We need the double gear that drives the output of a small gearbox. It turns freely on a hardened 2 mm pin, in grease, at up to 280 rpm.

Heights are from its lower face, midway in the 0.3 mm of end play that it must keep. The driving pinion has 12 teeth, module 0.4, shift +0.4, and spans −0.6 to 2.1 mm. The output gear has 22 teeth, shift −0.1, and spans 2.7 to 6.4 mm. Both axes lie 6.9 mm from the pin, 58° apart. The speed must drop by 1.83 at each mesh. Its room runs from the collar of the gear below, at −0.15 mm, to a fixed pad at 6.85 mm. The case wall is 5.2 mm from the pin at its nearest.

When the wheel jams, the output gear takes 0.9 N m. Make 9,000 a year.

At a jam the tooth force is 0.9 N m / 4.4 mm = 205 N. Over the 3.7 mm of mesh, with a form factor of 0.3, the pinion's roots see about 460 MPa. That calls for hardened steel, and I allow 840 MPa in 42CrMo4. Metal injection moulding makes wheel and pinion in one piece, with no joint to slip.

The ratio and the centre distance give 22 teeth on the wheel and 12 on the pinion. Its +0.4 shift thickens the roots, and 1.0 mm of rim is left over the 2.1 mm bore.

The wheel is 2.1 mm wide, so it ends 0.6 mm below the output gear. The pinion runs on for 4.3 mm, to the top of the mesh. A plain collar, 3.2 mm across and 0.3 mm high, meets the pad, so no tooth end or gate mark rubs there. The whole is 6.7 mm long, which leaves the play asked for. The pinion's teeth are bevelled at the end to lead the output gear in. The bore is reamed before hardening.

The model, in build123d:

```python
"""Last gear."""

from math import acos, cos, degrees, pi, radians, tan
from build123d import *

lead_in = 0.3  # chamfer of the bore and the pinion's tooth ends
module, pressure_angle, backlash, gear_bore = 0.4, 20, 0.04, 2.1
pinion_shift, pinion_topping = 0.4, 0.03  # this gear's topped tips keep a land of 0.36 module
collar_d, collar_l = 3.2, 0.3  # this gear bears on the pad by a plain collar, so no tooth end or gate mark rubs there
gears = {  # the wheel's teeth, shift and width; the pinion's teeth and length. The two most loaded pinions have a full rim under 12 teeth
    "First gear": {"teeth": 22, "shift": 0, "w": 1, "pinion": 10, "l": 1.9},
    "Second gear": {"teeth": 24, "shift": -0.15, "w": 1, "pinion": 11, "l": 1.9},
    "Middle gear": {"teeth": 23, "shift": -0.15, "w": 1, "pinion": 10, "l": 2.5},
    "Fourth gear": {"teeth": 24, "shift": -0.15, "w": 1.6, "pinion": 12, "l": 2.7},
    "Last gear": {"teeth": 22, "shift": -0.1, "w": 2.1, "pinion": 12, "l": 4.3},
}
ON_BASE = (Align.CENTER, Align.CENTER, Align.MIN)


def tip_r(teeth, shift):
    return module * (teeth / 2 + 1 + shift)


def gear_outline(teeth, shift, topping=0):
    """Involute teeth with round roots; one tooth lies on +x."""
    alpha = radians(pressure_angle)
    base, tip, root = module * teeth / 2 * cos(alpha), tip_r(teeth, shift) - topping, module * (teeth / 2 - 1.25 + shift)
    half = (pi / 2 + 2 * shift * tan(alpha) - backlash / module) / teeth + tan(alpha) - alpha

    def flank(r, side, turn):
        roll = acos(base / r)
        return Vector(r, 0).rotate(Axis.Z, turn + side * degrees(half - tan(roll) + roll))

    radii, step = (base, (base + tip) / 2, tip), 360 / teeth
    with BuildSketch() as outline:
        with BuildLine():
            for k in range(teeth):
                rising, falling = ([flank(r, side, k * step) for r in radii] for side in (-1, 1))
                ThreePointArc(*rising)
                Line(rising[-1], falling[-1])
                ThreePointArc(*falling[::-1])
                ThreePointArc(falling[0], Vector(root, 0).rotate(Axis.Z, (k + 0.5) * step), flank(base, -1, (k + 1) * step))
        make_face()
    return outline.sketch


name = "Last gear"

size = gears[name]
wheel, pinion = gear_outline(size["teeth"], size["shift"]), gear_outline(size["pinion"], pinion_shift, pinion_topping)
end_r = tip_r(size["pinion"], pinion_shift) - pinion_topping - lead_in
with BuildPart() as gear:
    extrude(pinion.moved(Pos(0, 0, size["w"])), size["l"])
    with Locations((0, 0, size["w"])):  # the tooth ends lead the next wheel into mesh
        Cone(end_r + size["l"], end_r, size["l"], align=ON_BASE, mode=Mode.INTERSECT)
    extrude(wheel, size["w"])
    with Locations((0, 0, size["w"] + size["l"])):
        Cylinder(collar_d / 2, collar_l, align=ON_BASE)
    with Locations(Rot(180, 0, 0)):
        CounterSinkHole(gear_bore / 2, gear_bore / 2 + lead_in, counter_sink_angle=90)

result = gear.part
```
